Design the support for a rod antenna at the foot of a robot's mast; 60 a year. Datum: the middle of the front edge of the mast's foot plate, on its top face; x rearward, z up, in mm.

- The antenna stands at x 79, y 0, with its seat at z 75, and leans 4° rearward. It has a 16 mm threaded connector with a nut below. The plug reaches 42 mm under the seat.
- The antenna is 870 mm long, 26 mm thick above a foot 38 mm across, and weighs 0.3 kg. Storm wind of 30 m/s pushes it with about 15 N at mid-height.
- The foot plate ends at x 192. It has M5 threads at x 180, y ±14.
- A cable gland, 25 mm high, stands at x 114, y -15.
- A sheet web crosses the mast with its front face at x 162, from z 20 upward. The mast's sides are at y ±114.
- Outdoors.

The threads lie behind the web and the antenna in front of it, with a gland in between. A Z solves this. Its foot slides back under the web, its upright stands 4 mm in front of the web, and its arm reaches forward over the gland.

The arm is bent by 86° in place of 90°, so the antenna gets its 4° lean from the bend and needs no wedge. At z 75 about 33 mm stay free under the plug for the cable to turn.

It is 50 mm wide and 6 mm thick, laser-cut from 5052-H32. The wind makes 15 N x 435 mm = 6.5 Nm. Across the 16.5 mm antenna hole, 33.5 mm of width remain, and the stress is 32 MPa. The inside bend radius of 9 mm is one and a half times the thickness, so the sheet doesn't crack. Two 5.5 mm holes take the foot's screws.

CAD program (CadQuery, mm):

```python
"""Antenna bracket. The brief's datum lies at x 158, y 0, z 555 here."""

from math import cos, radians, sin, tan
import cadquery as cq

DECK_TOP = 535
PLATE_T = 10
PLATE_TOP = DECK_TOP + PLATE_T
MAST_BACK = 350
MAST_T = 6
ANTENNA_X, ANTENNA_Z, ANTENNA_RAKE = 237, 630, 4
STAND_X, STAND_R = 310, 9
CLEAR = {3: 3.4, 4: 4.5, 5: 5.5, 6: 6.6, 8: 9, 10: 11}

RAKE = radians(ANTENNA_RAKE)
ANTENNA = cq.Plane(origin=(ANTENNA_X, 0, ANTENNA_Z), xDir=(cos(RAKE), 0, -sin(RAKE)), normal=(sin(RAKE), 0, cos(RAKE)))
ANTENNA_SCREWS = [(STAND_X + 28, y) for y in (-14, 14)]


def make_antenna_bracket():
    """A Z that stands on the mast's foot."""
    foot = PLATE_TOP + PLATE_T
    front = STAND_X + MAST_T
    reach = (front - ANTENNA_X) / cos(RAKE)
    top = ANTENNA_Z - reach * sin(RAKE)
    under = top + MAST_T * tan(RAKE) - MAST_T / cos(RAKE)
    tip_x, tip_z = ANTENNA_X - 22 * cos(RAKE), ANTENNA_Z + 22 * sin(RAKE)

    # Each bend has an outer and an inner corner, at the mould lines
    outer = [(STAND_X, 0, foot), (front, 0, top)]
    inner = [(front, 0, foot + MAST_T), (STAND_X, 0, under)]
    nearest = cq.selectors.NearestToPointSelector

    return (
        cq.Workplane("XZ")
        .polyline([
            (MAST_BACK, foot),
            (STAND_X, foot),
            (STAND_X, under),
            (tip_x - MAST_T * sin(RAKE), tip_z - MAST_T * cos(RAKE)),
            (tip_x, tip_z),
            (front, top),
            (front, foot + MAST_T),
            (MAST_BACK, foot + MAST_T),
        ])
        .close()
        .extrude(25, both=True)
        .edges(nearest(inner[0]) + nearest(inner[1]))
        .fillet(STAND_R)
        .edges(nearest(outer[0]) + nearest(outer[1]))
        .fillet(STAND_R + MAST_T)
        .copyWorkplane(cq.Workplane(ANTENNA))
        .hole(16.5, MAST_T)  # N bulkhead connector
        .copyWorkplane(cq.Workplane("XY", origin=(0, 0, foot + MAST_T)))
        .pushPoints(ANTENNA_SCREWS)
        .hole(CLEAR[5], MAST_T)
    )


result = make_antenna_bracket()
```
